Background: the small forelimb of a walking toy tyrannosaurus. It does no work, but it swings with a lever on the shoulder and is what children touch first.

Requirements, from the shoulder axis:

- It sits on a 4 mm steel sleeve, between a 7.4 mm round seat on the lever and a 5.5 mm screw head. The space between them is 6.5 mm.
- The lever will get a rib, made to the arm's outline, that grips the edges of the upper arm over 2 mm. The outline must let it carry the arm round without slipping.
- A link moves in the same layer. Stay within 15 mm of the axis behind the shoulder and within 25 mm elsewhere.
- It must read as a tyrannosaurus's arm, with two fingers.
- It must look of a piece with the animal's wooden body; 40,000 a year.

With 6.5 mm on the sleeve, a 6 mm poplar board leaves 0.5 mm of play. The hole is 4.2 mm.

The upper arm is 8.8 mm wide with nearly straight sides. That leaves 2.3 mm of wood beside the hole and gives the lever's rib two long edges to turn it by. The forearm bends forward and ends 20 mm from the axis, inside the 25 mm limit.

The two fingers are about 2.4 mm wide at their tips, and they decide how the piece is made. They lie along the grain, because across it they would snap in the first hand. The gap between them is under 2 mm, so a 1.5 mm cutter parts them after a 3 mm cutter has done the outline. A piece this small would shift on a vacuum table, so it stays on two tabs until the end. A 1 mm edge rounding would eat up the fingers, so I use 0.3 mm. They remain the weak spot.

The model, in CadQuery:

```python
"""Arm."""

import cadquery as cq

ARM_THICK = 6
ARM_EDGE = 0.3
PIVOT_HOLE = 4.2
ARM_OUTLINE = [(4.4, 5, 3.5), (-4.4, 5, 3.8), (-4.4, -6.3, 2), (-10.3, -7.2, 2.5), (-14.8, -13.4, 0.5), (-12.5, -14.2, 0.5), (-9.9, -9.9, 0.8), (-8.3, -10.9, 0.8), (-11.2, -15.6, 0.5),
               (-8.8, -16.2, 0.7), (-6.5, -12.6, 1.5), (4.4, -11.5, 8)]


def profile(corners):
    """A polygon with each corner rounded to its own radius."""
    points = [(x, y) for x, y, _ in corners]
    sketch = cq.Sketch().polygon(points + points[:1])
    for x, y, radius in corners:
        sketch = sketch.vertices(cq.selectors.NearestToPointSelector((x, y, 0))).fillet(radius).reset()
    return sketch


result = (
    cq.Workplane("XY")
    .placeSketch(profile(ARM_OUTLINE))
    .extrude(ARM_THICK / 2, both=True)
    .faces("|Z")
    .edges()
    .fillet(ARM_EDGE)
    .pushPoints([(0, 0)])
    .circle(PIVOT_HOLE / 2)
    .cutThruAll()
)
```
